- Ties the neutral bar of a 400 V board to its earth bar, which earths the transformer's star point.
- Datum: the link's bolt hole in the earth bar, on that bar's front face. The hole is 11 mm, for M10.
- Neutral bar: its front face is 55 mm further forward, with an equal hole 140 mm higher, straight above.
- Both bars lie level and are 40 mm high.
- Hardly any current in service. An earth fault can drive 722 A/0.04 = 18 kA through it, for up to 1 s.
- Indoor air in a closed cabinet.
- Yearly need: 200.

The fault decides this part. In service it carries next to nothing, but it has to stand 18 kA for a second.

I take copper bar of 40 x 5 mm. Beside an 11 mm hole 29 x 5 = 145 mm² remain, and (145 x 143/18,000)² = 1.3 s. At 4 mm thickness it would last only 0.85 s.

The two bars' faces are 55 mm apart in depth, so the link is cranked: up from the earth bar, level to the front, and up again over the neutral bar. The level part lies half-way. It keeps 45 mm from the earth bar's edge and 50 mm from the neutral bar's, which leaves both joints free for their bolts.

Each end laps its bar over the full 40 x 40 mm, with the hole in the middle. The bends have an inside radius of 5 mm. The link is tinned after drilling.

The part in CadQuery (millimetres):

```python
"""Neutral earth link.

x runs from the link's middle, y back from the cabinet's front and z up from its foot.
The brief's datum, the hole on the earth bar's front face, lies at (0, 595, 160).
"""

import cadquery as cq


def row(count, pitch, middle=0):
    """Evenly spaced places about a middle."""
    return [middle + (k - (count - 1) / 2) * pitch for k in range(count)]


CLEAR = {5: 5.5, 6: 6.6, 8: 9, 10: 11, 12: 13.5, 16: 18}
LV_FRONT = 1020
LV_D = 600
LINK_LANE_X = 610
LINK_LANE_PITCH = 90
BAR_W = 40
BAR_T = 10
BRANCH_T = 5
NEUTRAL_Z = 300
EARTH_BAR_Z = 160
LINK_LANES = row(4, LINK_LANE_PITCH, LINK_LANE_X)


def link_lap(lane):
    """For lane 0, the y of the neutral bar's front face."""
    return LV_FRONT - LINK_LANES[lane] - BAR_T / 2


width = BAR_W
t = BRANCH_T
hole = CLEAR[10]
low = (LV_D - BRANCH_T, EARTH_BAR_Z)
level = (EARTH_BAR_Z + NEUTRAL_Z) / 2
high = (link_lap(0), NEUTRAL_Z)

# Folded strip, with inside radius t and outside radius 2 * t at each bend
link = (
    cq.Workplane("YZ")
    .moveTo(low[0], low[1] - width / 2)
    .lineTo(low[0], level - 2 * t)
    .tangentArcPoint((-2 * t, 2 * t))
    .lineTo(high[0] + t, level)
    .tangentArcPoint((-t, t))
    .lineTo(high[0], high[1] + width / 2)
    .lineTo(high[0] - t, high[1] + width / 2)
    .lineTo(high[0] - t, level + t)
    .tangentArcPoint((2 * t, -2 * t))
    .lineTo(low[0] - 2 * t, level - t)
    .tangentArcPoint((t, -t))
    .lineTo(low[0] - t, low[1] - width / 2)
    .close()
    .extrude(width / 2, both=True)
)

# One bolt hole in each leg
bolts = (
    cq.Workplane("XZ")
    .pushPoints([(0, low[1]), (0, high[1])])
    .circle(hole / 2)
    .extrude(-LV_D)
)

result = link.cut(bolts)
```
